This is the housing of a frameless servo motor, between its front flange and its rear shield. We need 1,200 a year.

Measured from the rear end face, it must:

- Hold a bonded stator of 75.94 mm diameter, whose full diameter is 70 mm long, against 7.6 N·m of peak torque.
- Keep the two end parts 100 mm apart and in line. Each has a 75.84 mm spigot, 3 mm long.
- Let four M4 tie rods pass, on an 84 mm circle at 90° spacing, the first 22.5° clockwise from the lead as seen from the rear.
- Let the stator's 12 mm wide lead out sideways, between 4 and 14 mm from the rear. Its 22 mm wide socket is already on the lead and sits outside. The stator goes in from the rear.
- Offer flat places outside for bonded cable-tie mounts.
- Stay within the front flange's 90 mm square, whose corners hold 10 mm screw heads on a 100 mm circle.

The section is the same from end to end, so I make it an extrusion in 6063, sawn to length, faced to 100 mm and bored.

An octagon of 88 mm across flats fits the 90 mm square, clears the screw heads by 1 mm and gives eight flats for tie mounts. Its corners hold the metal that the tie rods need: four 4.8 mm holes lie there, with 1.6 mm left to the bore and 2.8 mm to the nearest flats. A round tube of 88 mm would leave no wall outside those holes.

One 76 mm bore runs right through. It takes the stator and both spigots, so a single cut lines them all up. At the flats the wall is 6 mm. The bond carries 7.6 N·m / 38 mm = 200 N over some 16,700 mm², which is next to nothing.

The lead leaves by a notch 16 mm wide and 16 mm deep, open at the rear end, so the stator slides in with its socket attached.

The part in CadQuery (millimetres):

```python
"""Motor frame. z runs forward along the motor's axis, with the rear end face at z = -216; the lead leaves toward -y."""

import math
import cadquery as cq


def polar(radius, angle):
    return radius * math.cos(math.radians(angle)), radius * math.sin(math.radians(angle))


def circle_of(count, diameter, first=0):
    return [polar(diameter / 2, first + 360 * i / count) for i in range(count)]


FRAME_Z = (-216, -116)
FRAME_FLATS = 88
STATOR_D = 76
TIE_BOLTS = circle_of(4, 84, 22.5)
NOTCH = (16, 16)


def frame_corners():
    return circle_of(8, FRAME_FLATS / polar(1, 22.5)[0], 22.5)


def frame_notch():
    return (
        cq.Workplane("XZ", origin=(0, -FRAME_FLATS / 2, 0))
        .center(0, FRAME_Z[0] + (NOTCH[1] - 8) / 2)
        .rect(NOTCH[0], NOTCH[1] + 8)
        .extrude(-8)
        .edges("|Y")
        .fillet(3.5)
    )


result = (
    cq.Workplane("XY", origin=(0, 0, FRAME_Z[0]))
    .polyline(frame_corners())
    .close()
    .moveTo(0, 0)
    .circle(STATOR_D / 2)
    .pushPoints(TIE_BOLTS)
    .circle(2.4)
    .extrude(FRAME_Z[1] - FRAME_Z[0])
    .edges(cq.selectors.RadiusNthSelector(-1))
    .chamfer(0.5)
    .cut(frame_notch())
)
```
